A robot's wrist swings between two prongs. A reducer in the far prong locates it; the near prong only steadies it, through a thin ball bearing. Design the piece that holds that bearing in the near prong. Heights are from the prong's seat, outward positive, all round sizes on the wrist axis, mm.

- Prong: bore 90, 10 deep; recess 117 across and 4 deep above the seat; six M4 threads on 102.
- Bearing: 50 × 65 × 7, from −2 to +5. Its inner ring is fixed to the wrist; its outer ring must be free to shift a little outward.
- A drive shaft comes out through the middle to a pulley whose hub begins at +14.
- On the wrist, a ring of screw heads, from 69 to 83 across, swings under the prong's bore and reaches up to −7.

The bearing carries about 500 N at rest and twice that in motion, all radial. Wrist and reducer must line up. 300 a year.

Alignment is what matters: the bearing's seat must be concentric with the spigot in the prong. A turned ring gives that, with both surfaces cut in one chucking. 6061-T6 is strong enough, as 1,000 N on a 65 × 7 mm seat is only 2.2 MPa.

The spigot is 90 mm across and reaches 6 mm into the prong's bore, which leaves 1 mm to the wrist's screw heads. A flange 114 mm across and 9 mm thick fits the 117 mm recess and stays 5 mm below the pulley's hub. Six 4.5 mm holes match the threads.

The 65 mm seat runs on to +5.6, so the outer ring can shift outward by 0.6 mm. The reducer alone then locates the wrist sideways, and the bearing is never squeezed between the two prongs. Beyond the seat, the bore narrows to 61 mm. That lip, 2 mm high and 3.4 thick, keeps the ring in and leaves the shaft ample room.

The model, in CadQuery:

```python
"""Bearing cap. z runs outward along the wrist axis from the wrist's centre; the prong's seat is at z = 67."""

import cadquery as cq

LEAD_IN = 0.6  # chamfer on seats and spigots
SLIP = 0.04  # the play of an h7 spigot in its H7 seat
FLOAT = 0.6
CLEAR = {3: 3.4, 4: 4.5, 5: 5.5, 6: 6.6, 8: 9, 10: 11, 12: 13.5, 14: 15.5}

PRONG_BORE = 90
CAP_Y = 67
CAP_FLANGE = (114, 9)
SHAFT_BEARING = (12, 28, 8)
SHAFT_BEARINGS_Z = (35, 64)
SHAFT_OUTER_Z = SHAFT_BEARINGS_Z[1] + SHAFT_BEARING[2]
SUPPORT_BEARING = (50, 65, 7)

# spigot, flange and the stepped bore
part = (
    cq.Workplane("XY", origin=(0, 0, CAP_Y - 6))
    .circle((PRONG_BORE - SLIP) / 2)
    .extrude(6)
    .faces(">Z")
    .workplane()
    .circle(CAP_FLANGE[0] / 2)
    .extrude(CAP_FLANGE[1])
    .faces(">Z")
    .workplane()
    .hole(61)
    .faces("<Z")
    .workplane(origin=(0, 0, CAP_Y - 6))
    .hole(SUPPORT_BEARING[1], SHAFT_OUTER_Z + FLOAT - (CAP_Y - 6))
)

# every outside corner chamfered: the spigot's end, the flange's rim, the bore's lip
part = (
    part.edges("<Z")
    .chamfer(LEAD_IN)
    .edges(cq.selectors.RadiusNthSelector(-1))
    .chamfer(LEAD_IN)
    .edges(cq.selectors.RadiusNthSelector(0))
    .chamfer(LEAD_IN)
)

# screw holes
result = (
    part.faces(">Z")
    .workplane(origin=(0, 0, CAP_Y + CAP_FLANGE[1]))
    .polarArray(102 / 2, 15, 360, 6)
    .hole(CLEAR[4])
)
```
